Each slot of a motor's stator holds one side of a coil: 60 enamelled wires of 1 mm. Something has to keep the copper off the steel at 300 V.

- Slot, measured from the motor's axis: 6.65 mm wide at radius 39, widening to a round floor of 5.0 mm radius centred at radius 49. The mouth toward the axis is closed later by a separate wedge.
- The core is 80 mm long with sharp punched edges; the coils start to bend 4 mm outside each end.
- Wires are drawn in through the mouth after this part is in place, then everything is varnished.
- The winding runs at about 110 °C, and a switch cuts power at 120 °C.
- 54,000 a year.

Polyester film of class 130 covers the 120 °C cut-out at low cost. At 0.25 mm it takes about 9 of the slot's 123 mm², or 7%; film twice as thick would take twice that from the copper.

A blank of about 36 x 88 mm is cut with a steel-rule die and formed hot over a mandrel to the slot's own outline, so it lies against the steel without creases for a wire to catch. It is one piece round the floor and both sides, with no seam under the coil.

The side toward the axis stays open for the wires. At 88 mm the liner stands 4 mm out of each end of the core. That covers the punched edge up to the place where the coil bends, and lengthens the surface path from copper to steel.

CAD program (FreeCAD, mm):

```python
"""Slot liner."""

import math

import FreeCAD as App
import Part
from FreeCAD import Vector

SHEET = 0.5
SHEETS = 160
STACK = SHEET * SHEETS
SLOTS = 18
TOOTH = 7
SLOT_FROM = 39
SLOT_CENTRE = 49
SLOT_HALF = math.radians(180 / SLOTS)
SLOT_R = SLOT_CENTRE * math.sin(SLOT_HALF) - TOOTH / 2
LINER_T = 0.25
LINER_OUT = 4


def slot_side(x, inset=0):
    """Half the width of a stator slot at x from the axis: the teeth have parallel sides."""
    return x * math.tan(SLOT_HALF) - (TOOTH / 2 + inset) / math.cos(SLOT_HALF)


def slot_shape(start, inset=0):
    """A stator slot from start outward, with its round floor, less inset at the sides and the floor."""
    r = SLOT_R - inset
    touch = Vector(SLOT_CENTRE - r * math.sin(SLOT_HALF), r * math.cos(SLOT_HALF), 0)
    touch_low = Vector(touch.x, -touch.y, 0)
    side = slot_side(start, inset)
    sides = Part.makePolygon([touch, Vector(start, side, 0), Vector(start, -side, 0), touch_low])
    floor = Part.Arc(touch_low, Vector(SLOT_CENTRE + r, 0, 0), touch).toShape()
    return Part.Face(Part.Wire(sides.Edges + [floor]))


outer, inner = slot_shape(SLOT_FROM), slot_shape(SLOT_FROM - 1, LINER_T)
length = Vector(0, 0, STACK + 2 * LINER_OUT)
liner = outer.extrude(length).cut(inner.extrude(length))

result = liner
Part.show(result)
```
